An AGV's battery is lifted in and out as one unit. This part is the floor and the two short ends of its container; 40 are needed a year.

Datum: the middle of the container's floor.
- It holds 24 lead cells of 17 kg in two rows of twelve. The block is 996 mm long, 396 mm wide and 400 mm high, with 5.5 mm for packing on every side.
- Two upright long walls, 4 mm thick and 1,007 mm long, are welded in with their inner faces at ±203.5 mm. They end 440 mm up.
- Welded feet at both short ends bolt it to a shelf.
- Four crane hooks must reach it above the walls and cell connectors.
- A housing wall stands 219 mm ahead of the middle.
- It hangs from the hooks with all its cells, perhaps from two only. Acid mist is possible.

One sheet folded into a U makes the floor and both ends without a weld under the cells. It is 4 mm S235, laser-cut, folded twice, and painted after welding so that the seams are covered too.

Inside it is 1,007 mm long: the cells plus their packing. It is 427 mm wide, which leaves a 6 mm ledge outside each long wall for a fillet weld and still clears the housing by 5.5 mm.

When it hangs, the floor spans 407 mm between the walls. The cells' 4 kN spread over it bends a 4 mm sheet to about 76 MPa.

The ends rise to 510 mm, 70 mm above the walls. Each has two 40 mm holes, 470 mm up, so hooks stay clear of the connectors. If only two hooks carry, each takes about 2.3 kN. The 20 mm of sheet above a hole shears at 14 MPa, so no lifting lugs are needed as long as the hooks don't pull the ends inward.

Chains that lean in at 45 degrees would do that, with another 2.3 kN at each of two hooks. Spread over a strip twice as wide as its lever, this bends the 4 mm sheet to 3 x 2,300 / 4² = 431 MPa, far past its yield point of 235 MPa. So the battery must be lifted with a beam that holds the hooks of the two ends about 1,010 mm apart, and a label beside the holes must say so.

The part in build123d (millimetres):

```python
"""Tray."""

from math import acos, sin, tan
from build123d import *

SIDES = (-1, 1)
AFT = (0, 1, 0)
SIDE = Plane.YZ
END = Plane.XZ
CELL = (83, 198, 400)
CELLS_A_ROW = 12
TRAY_T = 4
TRAY_H = 440
PACKING_T = 5  # sheets of 2 to 10, chosen to suit and pushed in last; with them drawn, a bulged cell lifts out
CELLS_HALF = (CELL[0] * CELLS_A_ROW / 2, CELL[1])
TRAY_HALF = tuple(half + PACKING_T + 0.5 for half in CELLS_HALF)
TRAY_LAND = 6  # for the fillet weld outside each wall


def eased(corners):
    """For each corner (u, v), (u, v, radius) or (u, v, -chamfer): where its edge ends, the middle of its arc, and where the next edge starts."""
    points = [Vector(*c[:2]) for c in corners]
    for k, corner in enumerate(corners):
        here, size = points[k], corner[2] if len(corner) > 2 else 0
        back, on = (points[k - 1] - here).normalized(), (points[(k + 1) % len(points)] - here).normalized()
        if size > 0:
            half = acos(back.dot(on)) / 2
            yield here + back * (size / tan(half)), here + (back + on).normalized() * (size / sin(half) - size), here + on * (size / tan(half))
        else:
            yield here - back * size, None, here - on * size


def outline(*corners):
    """A face through corners, rounded or chamfered as they say."""
    bits, edges = list(eased(corners)), []
    for (start, middle, end), following in zip(bits, bits[1:] + bits[:1]):
        if middle is not None:
            edges.append(Edge.make_three_point_arc(start, middle, end))
        edges += [Edge.make_line(a, b) for a, b in ((start, start if middle is not None else end), (end, following[0])) if (b - a).length > 1e-6]
    return Face(Wire(edges))


def folded(points, thickness, radius):
    """The section of a bent sheet: points follow one face, the metal lies to their left, and radius is the inside one."""
    points = [Vector(*p) for p in points]
    ways = [(b - a).normalized() for a, b in zip(points, points[1:])]
    near, far = [], []
    for here, before, after in zip(points, ways[:1] + ways, ways + ways[-1:]):
        turn = before.cross(after).Z
        other = here + Vector(-before.Y - after.Y, before.X + after.X) * (thickness / (1 + before.dot(after)))
        outer, inner = (radius + thickness, radius) if turn > 1e-6 else (radius, radius + thickness) if turn < -1e-6 else (0, 0)
        near.append((here.X, here.Y, outer))
        far.append((other.X, other.Y, inner))
    return outline(*near, *far[::-1])


def normal(plane):
    return Vector(AFT) if plane is END else plane.z_dir


def spots(plane, level, points):
    """Points of a plane, at a level along x, y or z (along its normal, if it is slanted)."""
    return [plane.from_local_coords(tuple(p)) + normal(plane) * level for p in points]


def prism(face, plane, start, end, mode=Mode.ADD):
    extrude(Pos(normal(plane) * min(start, end)) * (plane * face), abs(end - start), dir=normal(plane), mode=mode)


def bosses(points, d, plane, start, end, mode=Mode.ADD):
    with Locations(*[Plane(p, z_dir=normal(plane)) for p in spots(plane, (start + end) / 2, points)]):
        Cylinder(d / 2, abs(end - start), mode=mode)


def holes(points, d, plane, start, end):
    bosses(points, d, plane, start, end, Mode.SUBTRACT)


x, y = TRAY_HALF[0] + TRAY_T, TRAY_HALF[1] + TRAY_T + TRAY_LAND
with BuildPart() as tray:
    prism(folded([(-x, TRAY_H + 70), (-x, 0), (x, 0), (x, TRAY_H + 70)], TRAY_T, TRAY_T), END, -y, y)
    holes([(s * 110, TRAY_H + 30) for s in SIDES], 40, SIDE, -x, x)  # lifting eyes

result = tray.part
```
